Design the bevel gear that drives a toy's wheel axle from a vertical pinion above it. The pair must speed the axle up by 15:11.

Datum: the point where the two axes cross at right angles; distances along the axle to one side (mm).
- Pinion: acetal, 15 straight teeth, module 0.75, 20° pressure angle. Its lowest face is 2.7 above the axle's line.
- Axle: steel, 2.0 across. The gear is pressed on and is the only thing that turns it.
- A fixed bearing face stands at 7.0. The gear may run against it.
- The housing's floor is 5.5 below the axle's line.
- Torque: 0.013 N m running, 0.07 N m at stall; 229 rpm.
- Greased; air up to 90 % humid.
- Quantity: 100,000 a year.

The ratio gives 11 teeth of module 0.75 on a pitch cone of atan(11/15) = 36°. PA6 pairs well with the acetal pinion, and moulding gives teeth and bore in one shot.

At stall the teeth carry 0.07 N m / 3.4 mm = 21 N at their middle. A disc behind them joins their thick ends and stiffens them. The gear is trimmed to 9.5 across, which leaves 0.75 over the housing's floor.

The disc's back lies at 6.85, so 0.15 remains to the bearing face. That face then takes the push that drives the two bevels apart.

Teeth and disc alone are too short to hold on a 2 mm axle. I therefore extend a hub, 3.7 across, inward to the crossing point, where it passes under the pinion with about 0.8 to spare. The 1.92 bore then grips over 6.65, behind a lead-in of 0.2.

On a plain axle that grip is too weak for a stall in humid air. At 90 % the PA6 swells by about 1.6 %, which leaves some 0.05 of the 0.08 press, and water and creep bring its modulus down to about 300 MPa. The bore then presses with about 4 MPa, and at a friction of 0.2 it holds 0.2 x 4 MPa x π x 2 mm x 6.65 mm x 1 mm = 33 N mm, or 0.03 N m: enough to run, but less than half of the 0.07 N m at stall. So I ask the axle's designer for a straight knurl under the gear: 16 ridges, 2.1 across, from 1 to 6 mm from the crossing point. That stays clear of the bearing. The swollen bore is still narrower than the 2.0 axle, so the ridges bite in by their full height of 0.05. At stall they carry 0.07 N m / 1.03 mm = 68 N on 16 x 0.05 mm x 5 mm = 4 mm², or 17 MPa: about half of the 35 MPa or so at which wet PA6 yields. The bore stays plain, since the ridges cut their own grooves. The model below draws the gear alone, without the axle.

The model, in CadQuery:

```python
"""Bevel gear for the wheel axle. Z along the axle toward the bearing face, from the point where the two axes cross; Y up toward the pinion."""

import math
import cadquery as cq

DRAFT = 1
BEVEL_MODULE = 0.75
BACKLASH = 0.05
SWIVEL_TEETH = 15
AXLE_TEETH = 11
PRESS_D = 1.92
BEARING_Y = (7, 9.3)


def tan(degrees):
    return math.tan(math.radians(degrees))


def polar(radius, degrees):
    return radius * math.cos(math.radians(degrees)), radius * math.sin(math.radians(degrees))


def hole(d, mouth, end, lead=0.3):
    """A straight cored hole down along Z from its mouth to its end, with a lead-in at its mouth."""
    wide = d / 2 + lead * tan(40)
    return (
        cq.Workplane("XZ")
        .polyline([(0, end), (d / 2, end), (d / 2, mouth - lead), (wide, mouth), (0, mouth)])
        .close()
        .revolve(360, (0, 0), (0, 1))
    )


PRESSURE = math.radians(20)


def half_tooth(module, count, shift, radius):
    """Half the angle, in radians, that an involute tooth takes at a radius."""
    slope = math.acos(min(module * count / 2 * math.cos(PRESSURE) / radius, 1))
    return (math.pi / 2 + 2 * shift * math.tan(PRESSURE) - BACKLASH / module) / count + math.tan(PRESSURE) - PRESSURE - math.tan(slope) + slope


def bevel_back(count, mate):
    """How far a bevel gear's teeth reach from its apex along its axis."""
    return round(BEVEL_MODULE * (mate / 2 + 1.35 * count / math.hypot(count, mate)), 1)


def bevel(count, mate, turn, end):
    """A straight bevel gear along +Z from its apex, with a tooth at the angle turn, on a disc that reaches to end."""
    cone = math.atan2(count, mate)
    teeth = count / math.cos(cone)  # of the spur gear on its back cone
    pitch, back = BEVEL_MODULE * teeth / 2, bevel_back(count, mate)
    root, start, tip = pitch - 1.25 * BEVEL_MODULE, pitch * math.cos(PRESSURE), pitch + BEVEL_MODULE
    middle = (start + tip) / 2
    sections = []
    for z in (BEVEL_MODULE * mate / 3, back):
        def at(radius, way, tooth):
            heel_z = BEVEL_MODULE * mate / 2 - (radius - pitch) * math.sin(cone)
            half = math.degrees(half_tooth(BEVEL_MODULE, teeth, 0, radius)) / math.cos(cone)
            return polar(radius * math.cos(cone) * z / heel_z, turn + 360 * tooth / count + way * half)
        section = cq.Workplane("XY", origin=(0, 0, z)).moveTo(*at(root, -1, 0))
        for k in range(count):
            section = (
                section.lineTo(*at(start, -1, k))
                .threePointArc(at(middle, -1, k), at(tip, -1, k))
                .lineTo(*at(tip, 1, k))
                .threePointArc(at(middle, 1, k), at(start, 1, k))
                .lineTo(*at(root, 1, k))
                .lineTo(*at(root, -1, k + 1))
            )
        sections.append(section.close().val())
    outside = round(2 * tip * math.cos(cone), 1)
    disc = cq.Workplane("XY", origin=(0, 0, back)).circle(outside / 2).extrude(end - back)
    return (
        cq.Workplane(obj=cq.Solid.makeLoft(sections, True))
        .intersect(cq.Workplane("XY").circle(outside / 2).extrude(end))
        .union(disc)
    )


end = BEARING_Y[0] - 0.15
crown = (
    bevel(AXLE_TEETH, SWIVEL_TEETH, 90 + 180 / AXLE_TEETH, end)
    .union(cq.Workplane("XY").circle(3.7 / 2).extrude(4, taper=-DRAFT))
    .cut(hole(PRESS_D, end, 0, 0.2))  # plain: the axle's knurl, 2.1 across, bites into it
)

result = crown
```
